- Holds a gear motor's torque arm at its distance from the machine's plate, so that the motor can't turn on its shaft.
- Datum: the plate's face. The torque arm's near face is 51 mm from it and parallel.
- The arm is 8 mm thick and 36 mm wide, with an 11 mm hole.
- One M10 × 70 bolt passes through the arm and this part into a thread in the plate. Reckon with 20 kN of clamping force.
- Load: 65 Nm at most on a 100 mm arm, so 650 N sideways at the arm.
- Damp, with feed dust.
- Two gear motors in each plant use it: 300 a year.

The bolt alone would bend over a 51 mm gap, so the spacer must be stiff enough to keep the joint closed. I take a 24 mm round with an 11 mm hole: 357 mm² of section, pressed to 56 MPa by the bolt. The arm's 650 N acts 55 mm out and bends it by 28 MPa. Compression stays the greater, and neither end lifts.

At 24 mm it also fits within the 36 mm arm. The length is 51 mm, with both ends square to the bore, or the arm would pull the motor askew.

It is a plain turned part: drill, face, chamfer the outer edges by 0.5 mm and part off from bar. Free-cutting steel makes that quick, and nothing is welded to it, so its sulphur and lead don't matter. Zinc plating keeps off the damp.

The part in CadQuery (millimetres):

```python
"""Short torque spacer."""

import cadquery as cq

CLEAR = {3: 3.4, 4: 4.5, 5: 5.5, 6: 6.6, 8: 9, 10: 11, 12: 13.5, 16: 17.5, 20: 22}  # ISO 273 medium
GEAR_GAP = {50: 61, 40: 61, 25: 51}  # from a bearing's plate to its gear motor
SPACER_D = {40: 45, 25: 24}


bore = 25
length = GEAR_GAP[25]

result = (
    cq.Workplane("XY")
    .circle(SPACER_D[bore] / 2)
    .extrude(length)
    .edges("%CIRCLE")
    .chamfer(0.5)
    .faces(">Z")
    .workplane()
    .hole(CLEAR[10])
)
```
